Blade holders slide along this bar while the user grinds on our wet stone sharpener. Take the point midway between its two legs as zero.

The legs, 12 mm steel, come up from below at 50 mm left and right. Each ends in a 7.9 mm spigot, 4 mm long, and must be joined to the bar for good. The stone lies between 105 and 155 mm to the left. The holders have two plastic bushes of 12.2 mm bore, 88 mm apart; they go on and off over the left end and swing about the bar. They must be able to stand partly beyond the stone. The user pushes with up to 60 N, anywhere across the stone, in any direction. The bar gets wet and gritty. Yearly need: 4,000.

The bushes fix the diameter at 12 mm. The rest is length and strength. The bar runs from 265 mm left to 61 mm right, which leaves 110 mm beyond the stone for a holder's outer bush.

It is turned from S355, which welds well, and chrome plated for sliding and against rust. Two flat-bottomed 8 mm holes, 4 mm deep, take the legs' spigots and set their position for welding. The bar is weakest at the left hole, where about 78 mm³ of section is left: 60 N x 105 mm gives 81 MPa, even without counting the weld. The left end tapers to 7 mm over 10 mm, so that the bushes find their way on. The right end has a 1 mm chamfer.

The model, in OpenSCAD:

```openscad
// Support bar, along z from the point midway between the legs: left is -z, down is +x.

$fn = 96;

LEG_X = 50;
BAR_D = 12;
BAR_LEFT = -265;
BAR_RIGHT = 61;
BAR_TIP = 7;
BAR_TAPER = 10;
TENON_D = 8;
TENON_TOP = -2;  // the legs enter the bar

r = BAR_D / 2;

module bar() {
    rotate_extrude()
        polygon([
            [0, BAR_LEFT],
            [BAR_TIP / 2, BAR_LEFT],
            [r, BAR_LEFT + BAR_TAPER],
            [r, BAR_RIGHT - 1],
            [r - 1, BAR_RIGHT],
            [0, BAR_RIGHT],
        ]);
}

module tenons() {
    for (z = [-LEG_X, LEG_X])
        translate([-TENON_TOP, 0, z])
            rotate([0, 90, 0])
                cylinder(d = TENON_D, h = BAR_D);
}

difference() {
    bar();
    tenons();
}
```
